A prosthetic hand turns on this hub, and all its leads pass down the middle.

Datum: hub axis at the upper bearing's top face, z up.
- Bearings: bore 20; z 0 to −7 and −25 to −29. The hub must slide in from above.
- Gear below them: bore 18, z −29 to −39, with a 2 × 2 × 8 key; a DIN 471 circlip 18 × 1.2 retains it. A fixed plate lies at z −44.
- Hand frame above: face at z 5, 41.2 mm across, M3 inserts at radius 15.3 (25°, 135°, 225°, 335°), with a central recess 17.2 wide and 2.4 deep.
- Fixed housing: face at z 0, with an arc groove for a 2 mm stop pin at radius 18.25. The pin hangs from the hub at 180°.
- Lead guard: tube 13 mm outside, 54 long, starting at z 7.

Loads: 5 N m bending, 2.4 N m torque. Indoors. Five a year.

The 13 mm tube sets the bore and the bearings set the outside, which leaves a 3.5 mm wall. Bending of 5 N m on a 20/13 mm tube gives 5,000 / 645 = 8 MPa, so aluminium 6061-T6 is ample and light.

The part is turned. Bearing seat, gear seat, groove and bore come from one chucking, so the gear runs true to the bearings. The bearing seat is 0.01 mm under size and slides in. A 23 mm shoulder rests on the upper inner ring and lifts the flange 1 mm clear of the housing.

The gear seat steps down to 18 mm. Its keyway is 1.2 mm deep and leaves about 1.3 mm to the bore; 2.4 N m presses the key's flank with about 37 MPa.

The 4 mm flange takes countersunk screws from below, so their heads clear the housing. A 17 mm spigot centres the hand.

CAD program (build123d, mm):

```python
"""Wrist hub."""

from math import cos, radians, sin
from build123d import *

M3_CLEAR = 3.4
M3_SINK = 6.8
METAL_PRESS = 0.02
RUN = 0.03
DOWEL_D = 2
FOOT_R = 20.6
HUB_SCREW_R, HUB_SCREW_ANGLES = 15.3, (25, 135, 225, 335)
BEARING = (20, 32, 7)
BEARING_FIT = 0.01
HUB_FLANGE_Z, HUB_SHOULDER_D, HUB_BORE, HUB_PILOT = (1, 5), 23, 13, (17, 2)
HOUSING_L = 29
STOP_R = 18.25
GEAR_SEAT_D = 18
GEAR_Z = -39.1
GEAR_L = 10
HUB_END = -42.2
KEY_W = 2
KEY_L = 8
KEY_SEAT = 1.2
CLIP_GROOVE_D = 17
CLIP_GROOVE_W = 1.3
UP = (Align.CENTER, Align.CENTER, Align.MIN)


def polar(r, angle):
    return r * cos(radians(angle)), r * sin(radians(angle))


def rod(at, along, d, length, mode=Mode.ADD):
    with Locations(Plane(at, z_dir=along)):
        Cylinder(d / 2, length, align=UP, mode=mode)


def hole(at, along, d, depth):
    rod(at, along, d, depth, Mode.SUBTRACT)


def sink(at, along, d, depth):
    with Locations(Plane(at, z_dir=along)):
        Cone(d / 2, d / 2 - depth, depth, align=UP, mode=Mode.SUBTRACT)


def outline(points, plane=Plane.XY):
    return plane * Face(Wire.make_polygon([(u, v, 0) for u, v in points]))


def turned(points):
    """Revolves the profile (radius, z) about z."""
    revolve(outline(points, Plane.XZ), Axis.Z)


KEY_Z = GEAR_Z + GEAR_L / 2

low, high = HUB_FLANGE_Z
r, fit, bore, pilot, c = (BEARING[0] - BEARING_FIT) / 2, (GEAR_SEAT_D - RUN) / 2, HUB_BORE / 2, HUB_PILOT[0] / 2, 0.5
top, groove = high + HUB_PILOT[1], CLIP_GROOVE_D / 2
with BuildPart() as hub:
    turned([(bore + c, HUB_END), (fit - c, HUB_END), (fit, HUB_END + c), (fit, GEAR_Z - CLIP_GROOVE_W + 0.1), (groove, GEAR_Z - CLIP_GROOVE_W + 0.1), (groove, GEAR_Z + 0.1),
            (fit, GEAR_Z + 0.1), (fit, -HOUSING_L + 0.3), (r - c, -HOUSING_L + 0.3), (r, -HOUSING_L + 0.3 + c), (r, 0), (HUB_SHOULDER_D / 2, 0), (HUB_SHOULDER_D / 2, low),
            (FOOT_R, low), (FOOT_R, high), (pilot, high), (pilot, top - c), (pilot - c, top), (bore + c, top), (bore, top - c), (bore, HUB_END + c)])
    with BuildSketch(Plane.YZ.offset(fit - KEY_SEAT)):
        with Locations((0, KEY_Z)):
            SlotOverall(KEY_L, KEY_W, rotation=90)
    extrude(amount=3, mode=Mode.SUBTRACT)
    for a in HUB_SCREW_ANGLES:
        hole((*polar(HUB_SCREW_R, a), low), (0, 0, 1), M3_CLEAR, high - low)
        sink((*polar(HUB_SCREW_R, a), low), (0, 0, 1), M3_SINK, 2)
    hole((-STOP_R, 0, low), (0, 0, 1), DOWEL_D - METAL_PRESS, high - low)

result = hub.part
```
